- 1,000 a year: the right front post of a bench cabinet. It carries the door and holds the side pane's front edge.
- Datum: the cabinet's front right edge, at the post's mid-height.
- Corner blocks stand 505 mm apart. Their legs enter 24 mm, 22.08 mm square over crush ribs.
- Two hinges lie flat on the side face. Their M3 countersunk screws sit 7 mm back, at ±137 and ±171 mm.
- The 5 mm pane lies 3.5 to 8.5 mm in, with 2 mm of sealant outside it. Its edge is 28 mm back and grows 0.6 mm forward. Crossing bars' 10 mm pane lips end in 45° mitres.
- The door's gasket presses on the front face, 4.5 to 10 mm in.
- Beyond 25 mm in, the opening stays clear.
- The opening's other three bars match, but the floor lies 1.5 to 6.5 mm in.
- Forcing the open door with 20 N pulls each screw with 20 x 540 / (2 x 2 x 6) = 450 N.

The gasket needs a flat front and the shelves need a clear opening, so only the side towards the pane has fins. The rest is a plain 25 mm square tube.

It is extruded in 6063 aluminium and anodised. The opening's four bars can share this section, so one die serves 2 km of profile a year. The saw sets the 505 mm length, and the fins are then mitred.

The fins are 10 mm high and 7 mm apart. That holds the 5 mm pane and its 2 mm bead, with 3 mm left at the pane's edge for growth. The 1.5 mm wall gives a 22 mm bore, 0.08 mm tighter than the corner legs' ribs.

That wall would hold only three threads of an M3 screw at 0.5 mm pitch. I drill four 5 mm holes for blind rivet nuts, which grip behind the wall. Each hole is countersunk to 6 mm, so the nut ends flush and the hinge leaf lies flat. Their hold at 450 N is to be tested.

CAD program (CadQuery, mm):

```python
"""Hinge post."""

import cadquery as cq

SIZE = 555  # the body is a cube
TUBE = 25
WALL = 1.5
FIN = 10  # height of the fins that hold a pane
GROOVE = 7
GROOVE_BACK = GROOVE + 2 * WALL
EDGE_R = 1
TIP_R = 0.5
BAR_L = SIZE - 2 * TUBE
MAGNET_T = 2
GAP = 2 * MAGNET_T
HINGE_HOLE_X = 9
HINGE_HOLE_PITCH = 34
HINGE_PITCH = 308
HINGE_SCREWS = [s * HINGE_PITCH / 2 + t * HINGE_HOLE_PITCH / 2 for s in (-1, 1) for t in (-1, 1)]
NUT_HOLE = 5
NUT_HEAD = 6


def bar():
    """A tube with a pair of fins for the side pane, the outer fin flush with the tube's side face."""
    outline = [
        (0, 0),
        (TUBE + FIN, 0),
        (TUBE + FIN, WALL),
        (TUBE, WALL),
        (TUBE, WALL + GROOVE),
        (TUBE + FIN, WALL + GROOVE),
        (TUBE + FIN, GROOVE_BACK),
        (TUBE, GROOVE_BACK),
        (TUBE, TUBE),
        (0, TUBE),
    ]
    bore = (
        cq.Workplane("XY")
        .box(TUBE - 2 * WALL, TUBE - 2 * WALL, BAR_L)
        .edges("|Z")
        .fillet(TIP_R)
        .translate((TUBE / 2, TUBE / 2, 0))
    )
    return (
        cq.Workplane("XY")
        .workplane(offset=-BAR_L / 2)
        .polyline(outline)
        .close()
        .extrude(BAR_L)
        .edges("|Z")
        .edges("not (<X and <Y)")
        .fillet(TIP_R)
        .edges("|Z")
        .edges("<X and <Y")
        .fillet(EDGE_R)
        .cut(bore)
    )


HINGE_POST_HOLES = [(HINGE_HOLE_X - GAP / 2, z) for z in HINGE_SCREWS]

# Mitred ends of the fins
fin_end = (
    cq.Workplane("XZ")
    .polyline([(TUBE, BAR_L / 2), (TUBE + FIN, BAR_L / 2 - FIN), (TUBE + FIN, BAR_L / 2)])
    .close()
    .extrude(-(GROOVE_BACK + TIP_R))
)
part = bar().cut(fin_end).cut(fin_end.mirror("XY"))

# Countersunk holes for the rivet nuts, through the outer wall
result = (
    part.copyWorkplane(cq.Workplane("XZ"))
    .pushPoints(HINGE_POST_HOLES)
    .cskHole(NUT_HOLE, NUT_HEAD, 90, depth=WALL)
)
```
